- Lower housing half of a small geared drive. Datum: output axis, z = 0 at the seam.
- Cover: edge x −24.5 to 34, y −17.5 to 42.8. Barbs 3.2 wide, 0.6 proud, holding at z 4, at (−14.3, 45.2), (20, 45.2), (−25.5, 11.5), (−10.5, −18.5), (20.3, −18.5), (35, 25.3); 2.2 wide, 0.5 proud, at (42.7, 14.6), (42.7, −8.6).
- Output wheel: 4.9 mm pivot, z −11.7 to −7.7.
- Gear pins, 2 mm, from z −15.4, at (−14.5, 19.25), (−14.08, 8.41); gears start at −12.6; 100 N sideways.
- Sensor wheel: 2.7 mm bore, 4.2 deep, at (19.7, −5.28), underside −5.5.
- Board, 1.6 thick, on z 0; 2.1 mm holes at (10.8, −12.8), (27.2, −12.8), (15, 12).
- Motor: axis y 29, z 0; can x −4.5 to 26, 24.2 in diameter, flats 18.3 apart; bushes 6.15 in front, 10 at the rear; 2 mm shaft to x −22.7; thrust 11 N.
- Terminals, 0.63 mm square, y −3.35, −0.81, 1.73, 4.27, 9.35; shoulders 2 long at x 31.5.
- Plug: enters from +x; its socket, halved at the seam, is open inside from x 34 to 51, y −6.25 to 12.25, floor z −4; latch at (47.7, 4).
- Carrier: pocket floor z −15, open under the gear pins; the drive swings down into the pocket, socket end last.
- 600,000 yearly; −40 to +85 °C.

The gear centres must hold in heat, so I mould the base in PBT-GF30, with 1.5 mm walls and the parting at the seam.

Each gear pin sits in a hexagonal hole, 1.98 mm across flats and 2.8 mm deep. Its six flats yield under the press fit, where a round bore could split. The output pivot runs in a blind 5.1 mm bore. The sensor wheel turns on a 2.5 mm stub.

Two walls pinch the motor's ends and take its rearward thrust, and four 1.2 mm ribs wedge its flats against turning. A comb behind the end wall traps the terminals' shoulders, so the plug's push does not reach the solder. Three posts carry the board, and their 2 mm pegs are staked into 3.2 mm heads. The model shows them staked; the mould must make them plain, 2 mm thick and 3.14 mm tall above the seam, so that the board goes on and the heads get their fill.

Eight sprung loops, 1.1 mm thick, snap over the cover's barbs. Openings with 3° shut-offs form them without slides.

The model, in CadQuery:

```python
"""Base. Here z = 0 lies 17 mm below the seam: add 17 to the brief's heights."""

import cadquery as cq
from math import acos, atan2, cos, hypot, radians, sin, tan

DRAFT, SHUT_OFF = 0.7, 3  # on walls, and where the mould's steel shuts on steel
WIDE_PLAY = 0.2
CRUSH = 0.04  # by which ribs, seats and latches press on what they hold
ROOT_R = 0.5  # inside corners of mouldings
WALL = 1.5
LEFT, RIGHT, FRONT, CORNER_R, EDGE_R = -24.5, 34, -17.5, 6, 0.8
BOTTOM = 2.5
SEAM = 17
HEEL_X, HEEL_Z = 28, 11  # bevel that lets the servo swing into its pocket
HUMP_Y, HUMP_R = 29, 13.8
BACK = HUMP_Y + HUMP_R
LIP_W, LIP_H = 0.6, 0.8  # dust lip
CLIPS = [cq.Location((x, y, 0), (0, 0, 1), angle) for x, y, angle in [(-14.3, 45.2, 90), (20, 45.2, 90), (-25.5, 11.5, 180),
                                                                      (-10.5, -18.5, 270), (20.3, -18.5, 270), (35, 25.3, 0)]]
LOOP_FOOT, LOOP_ROOT, BARB_Z = 11.5, 3.4, 21  # the barbs lie under the loops
SHELL_LOOP, SOCKET_LOOP = (7.4, 1.1, 3.2), (5.2, 1.1, 2.2)  # width and thickness of a loop, width of its barb
LOOP_TOP, LOOP_R = 23, 1.5
SOCKET_Y = 3
SOCKET_END = 51
SOCKET_W = 21.5
SOCKET_BOTTOM = 11.5
FLANGE_W = 28.5
CROWN_Y = 4
CROWN_TOP = 22.5
LATCH_X, LATCH_L, LATCH_W = 47.7, 3, 6  # window for the plug's latch
SOCKET_CLIPS = [cq.Location((42.7, SOCKET_Y + side * 11.6, 0), (0, 0, 1), side * 90) for side in (1, -1)]
LOOPS = [(at, SHELL_LOOP) for at in CLIPS] + [(at, SOCKET_LOOP) for at in SOCKET_CLIPS]
MOTOR_X = -4.5
MOTOR_D = 24.2
MOTOR_FLATS = 18.3
MOTOR_L = 30.5
SHAFT_D = 2
FRONT_BUSH_D = 6.15
REAR_BUSH_D = 10
SADDLE_T = 1.7
TAG_Y = 8
TAG_W = 2
CHEEK_X, CHEEK_T, CHEEK_L, TIP_SADDLE_X = (1, 20), 1.2, 3.6, -21.5
FINE, MEDIUM, COARSE = 0.4, 0.7, 0.8
WORM_WHEEL_TEETH, PINION_1_TEETH, MIDDLE_TEETH, PINION_2_TEETH, OUTPUT_TEETH = 35, 8, 23, 8, 33
WORM_D = 5.5
AXLE_D = 2
AXLE_Z = 1.6
AXLE_BOSS_D = 4.6
GEAR_Z = 4.4
WHEEL_Z = 9.3
PIVOT_D = 4.9
REACH_1, REACH_2 = MEDIUM * (PINION_1_TEETH + MIDDLE_TEETH) / 2, COARSE * (PINION_2_TEETH + OUTPUT_TEETH) / 2
WORM_WHEEL_AT = (-14.5, HUMP_Y - (WORM_D + FINE * WORM_WHEEL_TEETH) / 2)
SPAN = hypot(*WORM_WHEEL_AT)
MIDDLE_ANGLE = atan2(WORM_WHEEL_AT[1], WORM_WHEEL_AT[0]) + acos((SPAN**2 + REACH_2**2 - REACH_1**2) / (2 * SPAN * REACH_2))
MIDDLE_AT = (REACH_2 * cos(MIDDLE_ANGLE), REACH_2 * sin(MIDDLE_ANGLE))
SENSOR_TEETH = 18
SENSOR_ANGLE = radians(-15)
SENSOR_Z = 11.5
SENSOR_REACH = COARSE * (OUTPUT_TEETH + SENSOR_TEETH) / 2
SENSOR_AT = (SENSOR_REACH * cos(SENSOR_ANGLE), SENSOR_REACH * sin(SENSOR_ANGLE))
STUB_D = 2.5
STUB_H = 4
BOARD_T = 1.6
PEG_D = 2
POST_D = 3.8
HEAD_D = 3.2
HEAD_H = 0.6
PEGS = [(10.8, -12.8), (27.2, -12.8), (15, 12)]
PIN, PIN_PITCH = 0.63, 2.54  # the 0.63 square, 2.54 pitch automotive contact system
PIN_Z = SEAM - PIN
PINS = [SOCKET_Y + (n - 3.5) * PIN_PITCH for n in (1, 2, 3, 4, 6)]  # ground, signal, 5 V, motor, motor
SHOULDER_L = 2
PIN_X = RIGHT - WALL - SHOULDER_L / 2


def oblong(x0, x1, y0, y1):
    return cq.Sketch().push([((x0 + x1) / 2, (y0 + y1) / 2)]).rect(x1 - x0, y1 - y0)


def strip(width, x0, x1, y=SOCKET_Y):
    """A rectangle along x, centred on y."""
    return oblong(x0, x1, y - width / 2, y + width / 2)


def disc(d, *at):
    """A disc at each of the points."""
    return cq.Sketch().push(at).circle(d / 2)


def prism(face, z0, z1, angle=DRAFT, edge=0):
    """The face raised or sunk from z0 to z1, narrowing by the draft; the far edge may be rounded."""
    p = cq.Workplane("XY", origin=(0, 0, z0)).placeSketch(face).extrude(z1 - z0, taper=angle)
    if edge:
        p = p.faces(">Z" if z1 > z0 else "<Z").edges().fillet(edge)
    return p


def barrel(r, x0, x1, y=HUMP_Y, z=SEAM):
    """A cylinder along x."""
    return cq.Workplane("YZ", origin=(x0, y, z)).circle(r).extrude(x1 - x0)


def lean(height, angle=DRAFT):
    """How far a drafted face moves over this height."""
    return height * tan(radians(angle))


def shell_face(by=0):
    """The shells' outline at the seam, drawn in by this much."""
    return oblong(LEFT + by, RIGHT - by, FRONT + by, BACK - by).reset().vertices("<Y").fillet(CORNER_R - by)


def saddles():
    # Two walls pinch the motor by its ends and bushes; a third steadies the shaft's tip, which bears on the shell's wall
    pinch = CRUSH + lean(SEAM - BOTTOM - MOTOR_D / 2 + EDGE_R)
    walls = [(MOTOR_X + pinch - SADDLE_T, 5.2, FRONT_BUSH_D - CRUSH), (MOTOR_X + MOTOR_L - pinch, TAG_Y - TAG_W / 2 - 0.4, REAR_BUSH_D - CRUSH),
             (TIP_SADDLE_X, 2.6, SHAFT_D + WIDE_PLAY)]
    p = cq.Workplane("XY")
    for x, half, d in walls:
        wall = prism(oblong(x, x + SADDLE_T, HUMP_Y - half, HUMP_Y + half), BOTTOM, SEAM)
        p = p.add(wall.cut(barrel(d / 2, x - 1, x + 3)))
    return p.combine()


def cheeks():
    # Four ribs wedge the can's flats and take the motor's torque
    edge = SEAM - (MOTOR_D**2 - MOTOR_FLATS**2) ** 0.5 / 2
    inner = MOTOR_FLATS / 2 - CRUSH - lean(edge - BOTTOM)
    middles = [(x, HUMP_Y + side * (inner + CHEEK_L / 2)) for x in CHEEK_X for side in (1, -1)]
    return prism(cq.Sketch().push(middles).rect(CHEEK_T, CHEEK_L), BOTTOM, SEAM)


def axle_seats(z0, z1):
    # A hexagonal hole grips the axle on six flats, which yield where a round bore would split
    across_corners = (AXLE_D - CRUSH / 2) / cos(radians(30))
    return cq.Workplane("XY", origin=(0, 0, z0)).pushPoints([WORM_WHEEL_AT, MIDDLE_AT]).polygon(6, across_corners).extrude(z1 - z0)


def lip():
    return (
        prism(shell_face(WALL - LIP_W), SEAM, SEAM + LIP_H, 0)
        .cut(prism(shell_face(WALL), SEAM - 1, SEAM + LIP_H + 1, 0))
        .cut(prism(strip(SOCKET_W, 0, SOCKET_END), SEAM - 1, SEAM + LIP_H + 1, 0))
    )


def flange(z):
    """The socket's flange, from the seam to z, with notches for the two loops."""
    half = SOCKET_LOOP[0] / 2 + 1.6
    p = prism(strip(FLANGE_W, RIGHT - 1, SOCKET_END), SEAM, z)
    notch = prism(oblong(-2, 4, -half, half), SEAM, z, SHUT_OFF).val()
    for at in SOCKET_CLIPS:
        p = p.cut(notch.moved(at))
    return p


def latch_window():
    return prism(strip(LATCH_W, LATCH_X - LATCH_L / 2, LATCH_X + LATCH_L / 2, CROWN_Y), SOCKET_BOTTOM, CROWN_TOP, 0)


def base_form(by):
    heel = cq.Plane(origin=(HEEL_X, 0, BOTTOM), xDir=(0, 1, 0), normal=(BOTTOM - HEEL_Z, 0, RIGHT - HEEL_X))
    below = cq.Workplane(heel).workplane(offset=by).rect(200, 200).extrude(-50)
    return prism(shell_face(by), SEAM, BOTTOM + by, edge=ROOT_R + WALL - by).cut(below)


def base_room():
    # The inside of the base, less its bosses, saddles, cheeks and comb
    comb = PIN_X - SHOULDER_L / 2  # the terminals' shoulders stand tight between it and the wall
    spread = lean(SEAM - BOTTOM)
    p = (
        base_form(WALL)
        .union(prism(strip(SOCKET_W - 2 * WALL, RIGHT, SOCKET_END + 1), SEAM, SOCKET_BOTTOM + WALL))
        .cut(saddles())
        .cut(cheeks())
        .cut(prism(strip(SOCKET_W - 4 + 2 * spread, comb - WALL - spread, comb + spread), BOTTOM, SEAM))
    )
    spread = lean(PIN, SHUT_OFF)
    for y in PINS:
        p = p.union(prism(strip(PIN - CRUSH + 2 * spread, comb - 2 - spread, RIGHT + 0.5 + spread, y), SEAM, PIN_Z, SHUT_OFF))
    return (
        p.cut(prism(disc(PIVOT_D + 3.5, (0, 0)), BOTTOM, WHEEL_Z))
        .union(prism(disc(PIVOT_D + WIDE_PLAY, (0, 0)), BOTTOM + WALL, WHEEL_Z + 1, 0))
        .cut(prism(disc(AXLE_BOSS_D, WORM_WHEEL_AT, MIDDLE_AT), BOTTOM, GEAR_Z))
        .union(axle_seats(AXLE_Z, GEAR_Z + 1))
        .cut(prism(disc(POST_D, SENSOR_AT), BOTTOM, SENSOR_Z))
        .cut(prism(disc(STUB_D, SENSOR_AT), SENSOR_Z, SENSOR_Z + STUB_H, 0, ROOT_R))
        .cut(prism(disc(POST_D, *PEGS), BOTTOM, SEAM))
    )


def loop_window(size, back=LOOP_ROOT + 1):
    _, thick, width = size
    half = width / 2 + 0.2 + lean(BARB_Z - LOOP_FOOT, SHUT_OFF)
    return prism(oblong(-back, thick + 0.6, -half, half), LOOP_FOOT, BARB_Z, SHUT_OFF)


def loop(size):
    """A clip's loop on its two feet; x points outward."""
    width, thick, _ = size
    half = width / 2 + lean(LOOP_TOP - LOOP_FOOT, SHUT_OFF)
    return (
        prism(oblong(0, thick, -half - 1, half + 1), LOOP_FOOT, LOOP_TOP)
        .union(prism(oblong(-LOOP_ROOT, thick, -half - 1, half + 1), LOOP_FOOT, LOOP_FOOT + WALL))
        .intersect(prism(oblong(-LOOP_ROOT - 1, thick + 1, -half, half), LOOP_FOOT, LOOP_TOP, SHUT_OFF))
        .faces(">Z").edges("|X").fillet(LOOP_R)
        .cut(loop_window(size))
    )


base = (
    base_form(0)
    .union(prism(disc(AXLE_BOSS_D, WORM_WHEEL_AT, MIDDLE_AT), BOTTOM, AXLE_Z - 1))  # studs round the axles' feet
    .union(prism(strip(SOCKET_W, RIGHT - 1, SOCKET_END), SEAM, SOCKET_BOTTOM))
    .union(flange(SEAM - WALL))
)
for at, size in LOOPS:
    base = base.union(loop(size).val().moved(at))

top = SEAM + BOARD_T
result = (
    base.cut(base_room())
    .cut(latch_window())
    .union(lip())
    # heat-staked over the board
    .union(prism(disc(PEG_D, *PEGS), SEAM, top, 0))
    .union(prism(disc(HEAD_D, *PEGS), top, top + HEAD_H, 0))
)
```
